Between a humanoid robot's two hip drives there is a wedge-shaped gap, open from below, through which one could touch circuit boards and plugs. This piece closes it.

Measured from the pelvis' centre, x forward, y left, z up, in mm:
- The hip housings are round, 114 in diameter. Their axes run through the centre and slope 25° down and outward; their flat inner faces stand 44 from the centre along the axes.
- The front wall's inner face is at x = 58, with an M4 thread at y = 0, z = −26. The back wall's inner face is at x = −58; that wall is fitted last.
- Wires fill the middle of the gap above z = −30. The hip drives' round circuit boards, 83 in diameter about the same axes, stand 1.6 out of the housings' inner faces and reach down to z = −56. Boards and wires keep within 42 in front of and behind the centre.
- It carries nothing but its own weight and knocks, and should look like part of the housings.

We build 30 robots a year, with one in each.

Seen from the front, the gap is a V cut off by two sloping round faces. The cover continues those rounds: a trough with the outline of their 114 mm end faces seen 25° aslant, an ellipse of 57 by 51.7 mm half axes. It is trimmed to the V with 0.4 mm of air along each housing, so it can't jam between them.

A trough with slanted ends in such a number suits powder printing in PA12, which needs no mould and no supports. The wall is 2.2 mm, enough for knocks, and the piece is painted.

One screw holds it. A pad at the front edge, 4 mm thick, lies against the front wall and takes an M4 from inside, while the back is still open. At the rear a low lip ends 0.4 mm short of the back wall, which closes over it without a fastening of its own. Nothing of the trough rises above z = −30 except the pad, which stands in front of the boards and wires. Below, the trough's inside passes the boards' edges with 11 mm to spare.

The part in FreeCAD (millimetres):

```python
"""Pelvis cover."""

import math
import FreeCAD as App
import Part
from FreeCAD import Vector

CLEAR = {2: 2.4, 2.5: 2.9, 3: 3.4, 4: 4.5, 5: 5.5, 6: 6.6}
HIP_SLOPE, HIP_REACH = 25, 181  # the pitch axes slope down and outward from the pelvis' origin, and cross the roll axes
HIP_PAD = 61  # roll axis to the pitch drive's output
SEAT_D = 114
SEAT_L = 76
PELVIS_X = 58
BUMPER_SCREWS = [(-17, 12), (17, 12), (0, -26)]
SKIN = 2.2

PELVIS_COVER_SEAT = Vector(PELVIS_X - 4, *BUMPER_SCREWS[2])


def ellipse(a, b, z):
    """An elliptical face in the XZ plane, centred at height z."""
    curve = Part.Ellipse(Vector(a, 0, z), Vector(0, 0, z + b), Vector(0, 0, z))
    return Part.Face(Part.Wire(curve.toShape()))


def make_pelvis_cover():
    """Closes the wedge between the hip seats from below, over the drivers."""
    r, slope = SEAT_D / 2, math.radians(HIP_SLOPE)
    hip_axis = Vector(0, math.cos(slope), -math.sin(slope))
    across = Vector(0, math.sin(slope), math.cos(slope))
    low, high = [hip_axis * (HIP_REACH - HIP_PAD - SEAT_L - 0.4) + across * y for y in (-70, 70)]

    middle = (low.z + high.z) / 2
    ring = ellipse(r, r * math.cos(slope), middle).cut(
        ellipse(r - SKIN, r * math.cos(slope) - SKIN, middle))
    profile = ring.Faces[0]
    cover = profile.extrude(Vector(0, 40, 0)).fuse(profile.extrude(Vector(0, -40, 0)))
    cover = cover.cut(Part.makeBox(120, 80, 90, Vector(-60, -40, -30)))

    cover = cover.multiFuse([
        Part.makeBox(4, 80, 17, Vector(PELVIS_X - 4, -40, -36)),
        Part.makeBox(3.6, 80, 6, Vector(0.4 - PELVIS_X, -40, -36)),
    ])

    corners = [(high.y, high.z), (low.y, low.z), (-low.y, low.z), (-high.y, high.z)]
    points = [Vector(-60, y, z) for y, z in corners]
    wedge = Part.Face(Part.makePolygon(points + points[:1])).extrude(Vector(120, 0, 0))
    cover = cover.common(wedge)

    cover = cover.cut(Part.makeCylinder(CLEAR[4] / 2, 4, PELVIS_COVER_SEAT, Vector(1, 0, 0)))
    return cover.removeSplitter()


result = make_pelvis_cover()
Part.show(result)
```
